The handle of a hand truck is made in two lengths of 28 x 1.5 mm steel tube that butt end to end on each side, and this part joins them from within. Measured from the joint, an M6 screw crosses the tubes 18 mm above and 18 mm below, clamping a steel saddle that wraps the outside for 32 mm each way. Pushing the handle bends the joint with 20 N m, at right angles to the screws; the tubes must slip on by hand at assembly, and 6,000 joints are made a year.

The tubes have a 25 mm bore. I turn the part to 24.6 mm, which leaves 0.4 mm of play for assembly by hand, and taper each end to 23 mm over 2.5 mm so that it finds the bore.

It is made from S235 tube with a 21 mm bore: hollow saves mass, and 1.8 mm of wall is plenty. The section modulus is 685 mm³, so 20 N m gives 29 MPa at the joint. The 6.6 mm screw holes lie on the neutral axis of that bending and cost little strength.

The length is 64 mm, as far as the saddle reaches, so each screw hole has about 11 mm of metal beyond it. Turning, chamfering and parting off are one lathe job; the holes are drilled afterwards, and the part is zinc plated.

CAD program (CadQuery, mm):

```python
"""Splice. Joins the handle's lower and upper tubes inside the saddle"""

import cadquery as cq

M6_HOLE = 6.6
SPLICE_D, SPLICE_BORE, SPLICE_L = 24.6, 21, 64
SADDLE_SCREW = 18


def both_ways(*corners):
    """The corners, and their mirror images in the x axis."""
    return [*corners, *[(x, -y) for x, y in reversed(corners)]]


splice = (
    cq.Workplane("XZ")
    .polyline(both_ways((SPLICE_BORE / 2, SPLICE_L / 2), (SPLICE_D / 2 - 0.8, SPLICE_L / 2), (SPLICE_D / 2, SPLICE_L / 2 - 2.5)))
    .close()
    .revolve(360, (0, 0, 0), (0, 1, 0))
)

holes = (
    cq.Workplane("XZ")
    .pushPoints([(0, -SADDLE_SCREW), (0, SADDLE_SCREW)])
    .circle(M6_HOLE / 2)
    .extrude(SPLICE_D, both=True)
)

result = splice.cut(holes)
```
